Front panel for a 48 V battery case, 216×483 mm; 300 a year. It carries all controls, about 3 kg, thrown sideways at 10 g. Positions are x/z from the lower edge's middle.

Threads in case flanges behind it: M4 ±98/37.5, 121, 204.5, 278.5, 362, 445.5; 0/473.5. M5 ±70/9.5, 0/9.5, ±70/473.5.
Terminal spigots Ø16: ±31.5/442, ±68.5/442.
Breaker nose 45×27: -51.5/394; terminal screws -84.5/398, -18.5/398; bracket M3 -70/370, -20/370.
Button M12: 38/393.
Screen rim 129.2×79.2: 0/304.5.
Socket board: M3 ±79/104, ±79/144. Passing through: 29×15.5 at 10/124, 65/124; 14×16.5 at 37.5/124; 7.5×7.5 at -69/125; 12×10.5 at -53/125; 16.6×7.5 at -21/122. Lamps Ø3: -79/117.5, -67/110, -58.5/110, six from -45.5/110 at 5.2.
Studs welded behind the panel, Ø5, 14 high, tapped M3: -9/130, 28/137 for the socket board; 60/68, 74/218, -74/286, 74/322, 60/372 for cable ties.
Management board: M3 ±47/52.5, ±47/356.5, -47/233.5, 47/210. Its 130×90 heat block, 0/197, brings 13 W, to be shed silently at 40 °C.

Everything the user touches passes through this panel, and it is also the heat sink. It is 2 mm galvanised DX51D, lasered, then powder-coated white with the screw seats left bare, so that it bonds to the case. Its seven studs, which the model leaves out, are welded on by capacitor discharge before coating, on spots ground free of zinc, and their threads are plugged against the powder. It stays flat because the case's flanges lie right behind its edges.

Openings follow their parts: 16.6 for the terminal spigots, 46 × 28 for the breaker, 130 × 80 for the screen, and 0.3 a side round the sockets. M3 screws and lamps get 3.4. The narrowest web, between lamps, is 5.2 − 3.4 = 1.8 mm. Two 7.5 holes let a screwdriver reach the breaker's terminals.

In front of the heat block the steel is broken only by two screw holes. Over the 0.0895 m² of steel that the openings leave, at an assumed 10 W/m²K, 13 W warm the panel by some 14.5 K on average, more at the block; to be tested.

Braking loads it in its own plane, with 3 × 98 = 294 N.

The model, in CadQuery:

```python
"""Front panel."""

import cadquery as cq

WIDTH = 216
HEIGHT = 483
PANEL, PANEL_CORNER = 2, 1
MID_Z = HEIGHT / 2
SCREW_EDGE = 9.5
END_SCREWS_X = (-70, 0, 70)
FLOOR_END_SCREWS, LID_END_SCREWS = dict(zip(END_SCREWS_X, (5, 5, 5))), dict(zip(END_SCREWS_X, (5, 4, 5)))  # thread at each
EDGE_SCREW_X, EDGE_SCREWS_DZ = 98, (37, 120.5, 204)
EDGE_SCREWS_Z = [MID_Z + side * dz for side in (-1, 1) for dz in EDGE_SCREWS_DZ]
CLEAR = {3: 3.4, 4: 4.5, 5: 5.5, 6: 6.6, 8: 9}  # ISO 273 clearance holes
LID_SCREW_Z = HEIGHT - SCREW_EDGE
PAIR_X, STUD_PITCH, STUD_Z = 50, 37, 442
STUDS_X = [pair * PAIR_X + side * STUD_PITCH / 2 for pair in (-1, 1) for side in (-1, 1)]
SPIGOT_HOLE = 16.6
BREAKER_X, BREAKER_Z = -51.5, 394
BREAKER_W = 27
NOSE_W = 45
NOSE_PLAY = 1
CLAMP_DX, CLAMP_Z, ACCESS_D = 33, 398, 7.5  # its terminal screws, and the panel's holes to them
BRACKET_SCREWS = [(-70, 370), (-20, 370)]
BUTTON = (38, 393)
BUTTON_HOLE = 12.4
SCREEN_Z = 304.5
BEZEL_CORNER = 3
SCREEN_CUTOUT = (130, 80)
COMM_Z, COMM_HOLES = 124, (158, 40)
COMM_SCREWS = [(sx * COMM_HOLES[0] / 2, COMM_Z + sz * COMM_HOLES[1] / 2) for sx in (-1, 1) for sz in (-1, 1)]
RJ45_X = (10, 65)
RJ45 = (29, 15.5)
SERIAL_X = 37.5
SERIAL = (14, 16.5)
RESET_AT = (-69, 125)
RESET = (7.5, 7.5)
DIP_AT = (-53, 125)
DIP = (12, 10.5)
RELAY_AT = (-21, 122)
RELAY = (16.6, 7.5)
LAMPS_Z, ON_LAMP, RUN_X, ALARM_X, CHARGE_X, CHARGE_PITCH = 110, (-79, 117.5), -67, -58.5, -45.5, 5.2
ALARM_LAMP = (ALARM_X, LAMPS_Z)
GREEN_LAMPS = [ON_LAMP, (RUN_X, LAMPS_Z), *[(CHARGE_X + CHARGE_PITCH * k, LAMPS_Z) for k in range(6)]]
PORTS = [*[((x, COMM_Z), RJ45) for x in RJ45_X], ((SERIAL_X, COMM_Z), SERIAL), (RESET_AT, RESET), (DIP_AT, DIP), (RELAY_AT, RELAY)]
PORT_PLAY = 0.6
BMS_Z, BMS_HOLES, BMS_MIDDLE_DZ = 204.5, (94, 304), (29, 5.5)
BMS_SCREWS = [(sx * BMS_HOLES[0] / 2, BMS_Z + dz) for sx, middle in zip((-1, 1), BMS_MIDDLE_DZ) for dz in (-BMS_HOLES[1] / 2, middle, BMS_HOLES[1] / 2)]
SPARE_HOLES = [(0, BMS_Z + side * BMS_HOLES[1] / 2) for side in (-1, 1)]


def end_panel():
    """Origin: middle of the lower edge, inside; y points up, as the brief's z does, and z out of the case."""
    panel = (
        cq.Workplane("XY")
        .box(WIDTH, HEIGHT, PANEL, centered=(True, False, False))
        .edges("|Z")
        .fillet(PANEL_CORNER)
        .faces(">Z")
        .workplane(origin=(0, 0, 0))
        .pushPoints([(side * EDGE_SCREW_X, z) for side in (-1, 1) for z in EDGE_SCREWS_Z])
        .hole(CLEAR[4])
    )
    for z, screws in ((SCREW_EDGE, FLOOR_END_SCREWS), (LID_SCREW_Z, LID_END_SCREWS)):
        for x, d in screws.items():
            panel = panel.pushPoints([(x, z)]).hole(CLEAR[d])
    return panel


screen = (
    cq.Workplane("XY", origin=(0, SCREEN_Z, 0))
    .box(*SCREEN_CUTOUT, PANEL, centered=(True, True, False))
    .edges("|Z")
    .fillet(BEZEL_CORNER)
)

part = (
    end_panel()
    .faces(">Z")
    .workplane(origin=(0, 0, 0))
    .pushPoints([(x, STUD_Z) for x in STUDS_X])
    .hole(SPIGOT_HOLE)
    .pushPoints([(BREAKER_X, BREAKER_Z)])
    .rect(NOSE_W + NOSE_PLAY, BREAKER_W + NOSE_PLAY)  # window for a modular device's nose
    .cutThruAll()
    .pushPoints([(BREAKER_X + side * CLAMP_DX, CLAMP_Z) for side in (-1, 1)])
    .hole(ACCESS_D)
    .pushPoints([BUTTON])
    .hole(BUTTON_HOLE)
    .cut(screen)
    .pushPoints(BRACKET_SCREWS + COMM_SCREWS + BMS_SCREWS + SPARE_HOLES + GREEN_LAMPS + [ALARM_LAMP])
    .hole(CLEAR[3])
)
for spot, (w, h) in PORTS:
    part = part.pushPoints([spot]).rect(w + PORT_PLAY, h + PORT_PLAY).cutThruAll()

result = part
```
